Job: carry thrust from a 16 mm air piston to a tool plate. Distances are from the housing's front face, retracted; ahead is negative.

- Plate: slot 7.2 mm wide with its floor at −4 mm. An M5 screw reaches 7.2 mm past the floor. The slot must stop the rod turning at 2.5 Nm.
- Wiper lip at 3.3 mm and a seal behind it, both for 8 mm; they pass over the front end in assembly and must never run on a step.
- Bronze bush, 8.00 mm bore, 8.1 to 14.1 mm.
- Piston: front face at 36.8 mm, with an 8 mm recess to 40 mm. An M4 screw enters the rod 6.4 mm from there. O-ring 6 × 1 mm seals the joint.
- An elastic stop ring lies on the piston's front face; its 7.1 mm inner lip, centred 0.5 mm ahead of that face, must be held.

Stroke 20 mm forward; end blows 900 N; 10,000 yearly.

From slot floor to recess floor the rod is 44 mm long. It is turned from stainless 420, hardened for the seal and bush, and ground to 7.96 mm on its skin and square on its front end.

Two flats, 7 mm apart, key it in the slot. They are open to the end and run out at 30°, so the seal's lip climbs a ramp during assembly. They finish about 0.8 mm ahead of the wiper lip when retracted, so no lip ever runs on them. The front edge has a 30° lead-in for the same reason.

The front thread is M5, 10 mm deep; the rear one is M4, 9.5 mm deep. Near the tail an O-ring groove of 6.4 mm root leaves 0.8 mm of height for the 1 mm cord. There 900 N over 19.6 mm² is 46 MPa, low for hardened steel.

A half-round groove of 0.5 mm radius, just ahead of the piston, holds the stop ring's lip without a sharp corner.

The part in build123d (millimetres):

```python
"""Piston rod. Its front end is z = 0, which is -4 mm in the brief; z runs toward the piston."""

from math import radians, tan
from build123d import *

BORE = 16
M4 = 4
M5 = 5
TAP_DRILL = {M4: 3.3, M5: 4.2}
DRILL_POINT = 140
LEAD_IN = 0.3
EDGE = 0.2
SEAL_LEAD, SEAL_LEAD_ANGLE = 0.4, 30  # radial size of the chamfers that a seal passes
RUNNING_PLAY = 0.04
ROD_D, ROD_L, ROD_SUNK = 8, 44, 3.2  # its rear end stands in the piston
ROD_THREAD_L, ROD_DRILL_L = 10, 11.5  # M5 in the front end
TAIL_THREAD_L, TAIL_DRILL_L = 9.5, 11  # M4 in the piston rod's rear end
FLATS_AF, FLATS_L = 7, 5.7  # open to the rod's end; they run out in lead-ins that stay ahead of the wiper lip
TAIL_GROOVE_D, TAIL_GROOVE_AT, TAIL_GROOVE_W = 6.4, 0.8, 1.4  # for O-ring 6 x 1, from the rear end
COVE_R = 0.5  # round roots where the end stops' blow passes


def half_section(*corners):
    """Sketch to revolve about z, through corners given as (diameter, z)."""
    with BuildSketch(Plane.XZ) as section:
        with BuildLine():
            Polyline(*[(d / 2, z) for d, z in corners], close=True)
        make_face()
    return section.sketch


def point_length(d):
    return d / 2 / tan(radians(DRILL_POINT / 2))


def bore_tool(*corners):
    """Solid of a round hole that runs down from z = 0, through corners given as (diameter, depth)."""
    wall = [(d, -depth) for d, depth in corners]
    floor = [(0, wall[-1][1])] if wall[-1][0] else []
    with BuildPart() as tool:
        revolve(half_section((0, wall[0][1]), *wall, *floor), Axis.Z)
    return tool.part


def mouth(d, depth=0, size=LEAD_IN):
    """Corners of a chamfered hole mouth."""
    return (d + 2 * size, depth), (d, depth + size)


def seal_lead_length(size):
    return size / tan(radians(SEAL_LEAD_ANGLE))


def drilled_end(d, depth):
    return (d, depth), (0, depth + point_length(d))


def tapped_hole(thread, thread_l, drill_l, size=LEAD_IN):
    core = TAP_DRILL[thread]
    return bore_tool(*mouth(thread, size=size), (thread, thread_l), (core, thread_l), *drilled_end(core, drill_l))


def groove(root_d, at, width, corner_r=0):
    """Sketch to revolve about z and take from a round piece; the groove runs from z = at to at + width."""
    with BuildSketch(Plane.XZ) as section:
        with Locations((root_d / 2, at)):
            Rectangle(BORE / 2, width, align=(Align.MIN, Align.MIN))
        if corner_r:
            fillet(section.vertices().group_by(Axis.X)[0], corner_r)
    return section.sketch


def cove(d, z):
    """Sketch to revolve about z: the half-round groove that the stop ring's lip snaps into."""
    with BuildSketch(Plane.XZ) as section:
        with Locations((d / 2, z)):
            Circle(COVE_R)
    return section.sketch


d = ROD_D - RUNNING_PLAY
section = half_section((0, 0), (d - 2 * SEAL_LEAD, 0), (d, seal_lead_length(SEAL_LEAD)), (d, ROD_L - EDGE), (d - 2 * EDGE, ROD_L), (0, ROD_L))
front_hole, tail_hole = tapped_hole(M5, ROD_THREAD_L, ROD_DRILL_L, EDGE), tapped_hole(M4, TAIL_THREAD_L, TAIL_DRILL_L, EDGE)
o_ring_groove = groove(TAIL_GROOVE_D, ROD_L - TAIL_GROOVE_AT - TAIL_GROOVE_W, TAIL_GROOVE_W)
cushion_cove = cove(d, ROD_L - ROD_SUNK - COVE_R)
with BuildPart() as rod:
    revolve(section, Axis.Z)
    add(front_hole, rotation=(180, 0, 0), mode=Mode.SUBTRACT)
    with Locations((0, 0, ROD_L)):
        add(tail_hole, mode=Mode.SUBTRACT)
    with BuildSketch(Plane.YZ):
        Polygon((FLATS_AF / 2, 0), (ROD_D / 2, 0), (ROD_D / 2, FLATS_L + seal_lead_length((ROD_D - FLATS_AF) / 2)), (FLATS_AF / 2, FLATS_L), align=None)
        mirror(about=Plane.YZ)
    extrude(amount=ROD_D / 2, both=True, mode=Mode.SUBTRACT)
    for cut in (o_ring_groove, cushion_cove):
        revolve(cut, Axis.Z, mode=Mode.SUBTRACT)

result = rod.part
```
